The front cover of a three-jaw power chuck keeps chips and coolant out of the drive, and is the stop when the jaws close on nothing. Depths are from the housing's front face.

- Housing: seat 70 mm across and 5.5 deep, then a 49.5 mm hole; three M5 threads on a 58 mm circle, midway between the jaws.
- Drive piston: 49 mm bore, its front end moving from 16 to 28 mm deep. A nut inside it comes forward to 41.5 mm deep.
- Jaws: a step with two lands, each 13 mm wide, moves from radius 32 to 29.25, where it must stop. Each pushes inward with 24 kN. The ledge inside the step is 5.8 mm deep.
- Top jaws pass over the cover, 2.9 mm ahead of the face.
- Bar up to 40 mm passes through; some users bolt on a plate to close the hole.
- 2,000 a year.

Three flats on the flange, at radius 29.25, stop the jaws. A bevel above each one leaves a face 1.5 mm high, so two 13 mm lands give 39 mm² and 24,000/39 = 615 MPa of bearing pressure. That calls for a hard surface: 16MnCr5, turned from hollow bar, milled, then case-hardened.

The flange overlaps the open jaw's ledge and stands 2.5 mm ahead of the housing, 0.4 mm under the passing top jaws. The flats leave three lobes for the M5 screws, whose heads sink fully into 5 mm counterbores.

The sleeve is 48.7 mm outside and 45 inside. Its 1.85 mm wall only keeps chips out and does not guide the piston. It ends 35.5 mm deep, so it still reaches 7.5 mm into the piston at the end of its travel, and stays 6 mm off the nut.

Three blind M4 threads take the closing plate without letting chips through.

The part in OpenSCAD (millimetres):

```openscad
// Cover.

$fn = 96;

JAWS = 3;
LOBE_ANGLE = 180 / JAWS;
JAW_STROKE = 2.75;
EDGE = 0.5;
DRILL_POINT = 118;
SEAT_D = 70;  // takes the cover's flange
SEAT_H = 5.5;
THROUGH_D = 45;
COVER_D = SEAT_D - 0.2;
COVER_TOP = 2.5;  // top jaws pass over it
BEVEL_AT = 25.5;
BEVEL_ANGLE = 30;
SLEEVE_END = 35.5;
SLEEVE_D = 49;  // the drive piston's bore
SLEEVE_PLAY = 0.3;  // the sleeve's play in it: the sleeve keeps chips out of the piston, and doesn't guide it
COVER_PCD = 58;
COVER_HOLE_D = 5.5;
COVER_SINK_D = 9.5;
COVER_SINK_H = 5;
SINK_EDGE = 0.3;
CAP_THREAD = 4;  // tapped holes for a plate that closes the bore
CAP_ANGLE = LOBE_ANGLE - 18;
CAP_THREAD_L = 5;  // blind, so that no chips get through
CAP_DRILL_D = 3.3;
CAP_DRILL_L = 6.5;
JAW_OUT = 83;
TOOTH_PITCH = 1.5;
TEETH = 34;
JAW_STEP = JAW_OUT - TEETH * TOOTH_PITCH;
COVER_FLAT = JAW_STEP - JAW_STROKE;  // it overlaps the ledge of the open jaw, and the closed jaw's step stops against it
BEVEL_H = (COVER_FLAT - BEVEL_AT) / tan(BEVEL_ANGLE);

sleeve = SLEEVE_D - SLEEVE_PLAY;
eps = 0.01;


// Revolves an outline of [diameter, z] about the axis.
module turned(outline) {
    rotate_extrude()
        polygon([for (p = outline) [p[0] / 2, p[1]]]);
}

// A blind hole down -z, with the drill's point.
module drilled(d, depth) {
    point = d / 2 / tan(DRILL_POINT / 2);
    turned([[0, eps], [d, eps], [d, -depth], [0, -depth - point]]);
}

// A flat-bottomed hole down -z, with a 45 degree chamfer at its mouth.
module chamfered_hole(d, edge, depth) {
    turned([
        [0, eps], [d + 2 * (edge + eps), eps], [d, -edge],
        [d, -depth], [0, -depth]
    ]);
}

// Places a hole at each lobe, on the cover's top face.
module on_top(angle) {
    for (i = [0 : JAWS - 1])
        rotate(angle + i * 360 / JAWS)
            translate([COVER_PCD / 2, 0, COVER_TOP])
                children();
}

module flat() {
    rotate([90, 0, 0])
        linear_extrude(height = COVER_D, center = true)
            polygon([
                [BEVEL_AT, COVER_TOP + eps], [BEVEL_AT, COVER_TOP],
                [COVER_FLAT, COVER_TOP - BEVEL_H], [COVER_FLAT, -SEAT_H - eps],
                [COVER_D, -SEAT_H - eps], [COVER_D, COVER_TOP + eps]
            ]);
}

module cover() {
    difference() {
        turned([
            [THROUGH_D + 2 * EDGE, COVER_TOP], [COVER_D - EDGE, COVER_TOP],
            [COVER_D, COVER_TOP - EDGE / 2], [COVER_D, EDGE - SEAT_H],
            [COVER_D - 2 * EDGE, -SEAT_H], [sleeve, -SEAT_H],
            [sleeve, EDGE - SLEEVE_END], [sleeve - 2 * EDGE, -SLEEVE_END],
            [THROUGH_D, -SLEEVE_END], [THROUGH_D, COVER_TOP - EDGE]
        ], $fn = 240);

        for (i = [0 : JAWS - 1])
            rotate(i * 360 / JAWS)
                flat();

        on_top(LOBE_ANGLE) {
            chamfered_hole(COVER_SINK_D, SINK_EDGE, COVER_SINK_H);
            translate([0, 0, -COVER_TOP - SEAT_H - eps])
                cylinder(d = COVER_HOLE_D, h = COVER_TOP + SEAT_H + 2 * eps);
        }

        on_top(CAP_ANGLE) {
            chamfered_hole(CAP_THREAD, EDGE / 2, CAP_THREAD_L);
            drilled(CAP_DRILL_D, CAP_DRILL_L);
        }
    }
}

cover();
```
